A small quadcopter stands on this part, which also guards the flight board above it and carries two small radio units on cable ties. Measured from the front screw's axis at ground level, with y rearward, M2 screws with a nylon locking patch come down at y = 0 and 50 mm and end 0.4 mm above ground in hexagon nuts (4 mm across flats, 1.6 mm high), each pulling 125 N; the plate to be carried lies at z = 10.4 mm and has 2.6 mm holes at x = ±4.2 mm beside each screw, while the board, 33 mm square with R2 corners and flown corner first, is centred at y = 25.9 mm with its underside at z = 5.8 mm. Screws with 4.2 mm heads at x = ±7.5 mm, y = −7 and 65.4 mm must stay reachable from below; 1,000 parts a year have to survive landings in grass and a 60 °C car.

The part has to hold a plate 10.4 mm up, keep two nuts from turning and leave room for a board between the screws. I print it in PETG, which stands 60 °C, flat on the bed with its posts up.

A ladder 18 mm wide and 1.6 mm thick does the guarding. Three 2.5 mm rungs with 3 mm gaps between them take the cable ties. It is 56.4 mm long, so it ends short of the four outer screws.

Each post is 12 × 4.2 mm. A vee cut back to the screw's axis lets the board's corner in with 0.5 mm to spare. The boss at its foot stops at 4.2 mm, 1.6 mm below the board.

The nut pushes up into a pocket 2.6 mm deep. Its 9.7 mm² face puts 125 / 9.7 = 13 MPa on the plastic. In a car at 60 °C PETG creeps under that, and the screws lose part of their pull; their locking patch keeps them in the nuts, but they must be tightened again before the next flight. Pegs of 2 mm locate the upper plate with 0.3 mm of play a side.

The part in CadQuery (millimetres):

```python
"""Base plate. A ladder that guards the board from below; the radio parts are tied to its rungs, and the arm screws' nuts lie keyed in its bosses. The origin lies at ground level, 29.2 behind the front screw's axis."""

import math

import cadquery as cq

m2_printed = 2.3
lead_in = 0.3
front_y = -29.2
rear_y = 20.8
base_w, base_t, base_r = 18, 1.6, 2
base_gap, base_gap_r = 7.6, 1
rung_w, rung_y, rung_pitch, rungs = 2.5, 1.4, 5.5, 3
post_w, post_l, post_h = 12, 4.2, 10.4
boss_l, boss_h = 6.4, 4.2  # 1.6 below a board that hangs on 3 mm grommets
peg_d, peg_h, peg_x = 2, 1.4, 4.2
nut_pocket_af, nut_pocket_h = 4.1, 2.6  # prints 0.1 small, so that the nut pushes in and stays
arm_screws = [(0, front_y), (0, rear_y)]
pegs = [(way * peg_x, y) for _, y in arm_screws for way in (-1, 1)]

base = (
    cq.Workplane("XY")
    .center(0, (front_y + rear_y) / 2)
    .rect(base_w, rear_y - front_y + boss_l)
    .extrude(base_t)
    .edges("|Z")
    .fillet(base_r)
)
bars = [rung_y + k * rung_pitch for k in range(rungs)]
starts = [front_y + boss_l / 2] + [y + rung_w / 2 for y in bars]
ends = [y - rung_w / 2 for y in bars] + [rear_y - boss_l / 2]
for start, end in zip(starts, ends):
    gap = (
        cq.Workplane("XY")
        .center(0, (start + end) / 2)
        .rect(base_gap, end - start)
        .extrude(base_t)
        .edges("|Z")
        .fillet(base_gap_r)
    )
    base = base.cut(gap)

for length, height in ((boss_l, boss_h), (post_l, post_h)):
    for x, y in arm_screws:
        block = (
            cq.Workplane("XY")
            .center(x, y)
            .rect(post_w, length)
            .extrude(height)
            .edges("|Z")
            .fillet(base_r)
        )
        base = base.union(block)

base = base.union(
    cq.Workplane("XY", origin=(0, 0, post_h)).pushPoints(pegs).circle(peg_d / 2).extrude(peg_h)
)
base = base.faces(">Z").edges().chamfer(lead_in)

# a vee in each post, back to its screw, takes the board's corner
base = base.cut(
    cq.Workplane("XY", origin=(0, (front_y + rear_y) / 2, boss_h))
    .polygon(4, rear_y - front_y)
    .extrude(post_h - boss_h)
)

base = base.cut(
    cq.Workplane("XY")
    .pushPoints(arm_screws)
    .polygon(6, nut_pocket_af / math.cos(math.pi / 6))
    .extrude(nut_pocket_h)
)
reach = nut_pocket_af / 2 + lead_in
for x, y in arm_screws:
    pocket_mouth = cq.selectors.BoxSelector(
        (x - reach, y - reach, -lead_in), (x + reach, y + reach, lead_in)
    )
    base = base.edges(pocket_mouth).chamfer(lead_in)

base = base.cut(
    cq.Workplane("XY").pushPoints(arm_screws).circle(m2_printed / 2).extrude(post_h)
)

result = base
```
